A decorative facing is needed for the sides and back of an old-fashioned wooden coffee grinder that stands on show in a dry kitchen.
- It is glued to a flat plywood wall, 75.4 mm wide, 69.4 mm high and 4 mm thick.
- The wall's side edges sit in grooves 4.7 mm wide in two round posts, and the facing's edges must go in with them. The posts hide the outer 1.6 mm at each side.
- The posts stand 4.7 mm proud of the wall's outer face; the ornament should stay behind that.
- The ornament is leaves and stalks, to be read by touch as well as by eye, in a warm metal colour that matches an antique copper hopper.
- It is dusted with a brush or cloth, so no raw edge may be exposed at the sides.
- Three per grinder, 60,000 a year.

At 60,000 a year a die that embosses and blanks the sheet is worth having. I choose copper, which takes relief readily and has the right colour; the face is darkened and lacquered, the back left bare for glue.

The sheet is 0.4 mm thick. With the 4 mm wall that leaves 0.3 mm in the groove for glue and fit. It matches the wall's outline, so both side edges are trapped and hidden.

The forms rise 0.5 mm with walls sloped at 45°, so the punch can leave and the metal isn't sheared. About 0.8 mm of flat sheet or more, twice its thickness, separates neighbouring leaves. Five long strokes cross a field of small leaves. The field stops over 6 mm short of the side edges, which keeps the part in the grooves flat.

The part in CadQuery (millimetres):

```python
"""Relief panel."""

from math import dist, sqrt
import cadquery as cq

POST_H = 70
POST_AT = 43
GROOVE_FLOOR = 5  # from the post's centre
PANEL_T = 0.4
PANEL_CORNER_R = 0.5
GLUE_GAP = 0.3
WALL_W = 2 * (POST_AT - GROOVE_FLOOR - GLUE_GAP)
WALL_H = POST_H - 2 * GLUE_GAP  # the top board seats on the posts
RELIEF_H, RELIEF_WEB = 0.5, 0.8  # height; flat metal between two forms
STROKES = [(10, -9.5, 26, 1.2, 16), (7, -6.6, 22, 1.2, 18), (4, -3.6, 17, 1.2, 20), (2, -0.4, 12, 1.2, 22), (-3, -16.5, 16, 1.2, -10)]  # x, y, length, width, lean
LEAVES = [(6, 2.2), (7, 1.2), (4, 2.2), (4, 1.2), (2.6, 2.2), (1.8, 1.2)]  # length, width
FIELD_R, FIELD_Y, FIELD_TOP = 27, 5, 28  # round below FIELD_Y, square above


def copper_plate(height):
    return (
        cq.Workplane("XY")
        .box(WALL_W, height, PANEL_T, centered=(True, True, False))
        .edges("|Z")
        .fillet(PANEL_CORNER_R)
    )


def polar(radius, angle):
    turn = cq.Location((0, 0, 0), (0, 0, 1), angle)
    return (turn * cq.Location((radius, 0, 0))).toTuple()[0][:2]


def relief_forms():
    """Rows as in STROKES. Leaves swirl outward on a sunflower spiral, each the first size that finds room, from a varying start in LEAVES."""
    def spine(x, y, length, width, lean):
        half_x, half_y = polar((length - width) / 2, lean)
        return [(x + half_x * k / 8, y + half_y * k / 8, width / 2 + RELIEF_H) for k in range(-8, 9)]

    forms, taken = list(STROKES), [spot for stroke in STROKES for spot in spine(*stroke)]
    for k in range(1400):
        x, y = (round(v, 1) for v in polar(sqrt(k), 137.5 * k))
        if y > FIELD_TOP or dist((x, min(y, FIELD_Y)), (0, FIELD_Y)) > FIELD_R:
            continue
        near = [spot for spot in taken if dist(spot[:2], (x, y)) < 8]
        for size in LEAVES[k % 3:]:
            leaf = (x, y, *size, round(137.5 * k + 30 * (k % 4)) % 180)
            spots = spine(*leaf)
            if all(dist(a[:2], b[:2]) > a[2] + b[2] + RELIEF_WEB for a in spots for b in near):
                forms.append(leaf)
                taken += spots
                break
    return forms


relief = cq.Workplane("XY")
for x, y, length, width, lean in relief_forms():
    relief = relief.moveTo(x, y).slot2D(length + 2 * RELIEF_H, width + 2 * RELIEF_H, lean)
relief = relief.extrude(RELIEF_H, taper=45)

panel = copper_plate(WALL_H).union(relief.translate((0, 0, PANEL_T))).cut(relief)

result = panel
```
